When a gust tries to lift a cleaning robot off a solar table, something must catch the underside of the module frames and still let the robot roll on. That is this part's task.

- It turns on a fixed stainless pin, 12 mm in diameter, with 40 mm between a 16 mm shoulder and a circlip.
- The frame's flat aluminium flange, 30 mm wide, lies above it. The pin's axis can be set from 18 to 28 mm below that face. In calm air, on level frames, it must not touch, even at the closest setting.
- Load: 180 N in a gust, otherwise none.
- Travel is 15 m/min, over 20 mm gaps between frames.
- Sand, rain and sun; nobody will grease it.
- 600 a year.

Contact is rare and short, so a rolling bearing would only be one more thing to seal against sand. Acetal runs dry on stainless steel and does not scratch the frames. The load is mild: 180 N on 12 x 39.6 mm is 0.4 MPa, at a sliding speed of about 0.1 m/s.

The roller is 30 mm in diameter, which leaves 3 mm to the frame at the closest setting. Its length of 39.6 mm gives 0.4 mm of end play between shoulder and circlip and is more than the width of the flange. The 12.2 mm bore keeps about 0.2 mm of play, so a little grit or swelling does not lock it.

The outer edges have 1.5 mm chamfers, so no sharp corner bears on the frame. It is turned, bored and parted from rod; 600 a year do not call for a mould.

The model, in CadQuery:

```python
"""Anti-lift roller."""

import cadquery as cq

BEARING_6001 = (12, 17.1, 28, 8)
ROLLER_D = 30
ROLLER_W = 40

d = ROLLER_D
bore = BEARING_6001[0] + 0.2
length = ROLLER_W - 0.4
edge = 1.5

result = (
    cq.Workplane("XY")
    .circle(d / 2)
    .extrude(length)
    .edges("%CIRCLE")
    .chamfer(edge)
    .faces(">Z")
    .workplane()
    .hole(bore)
)
```
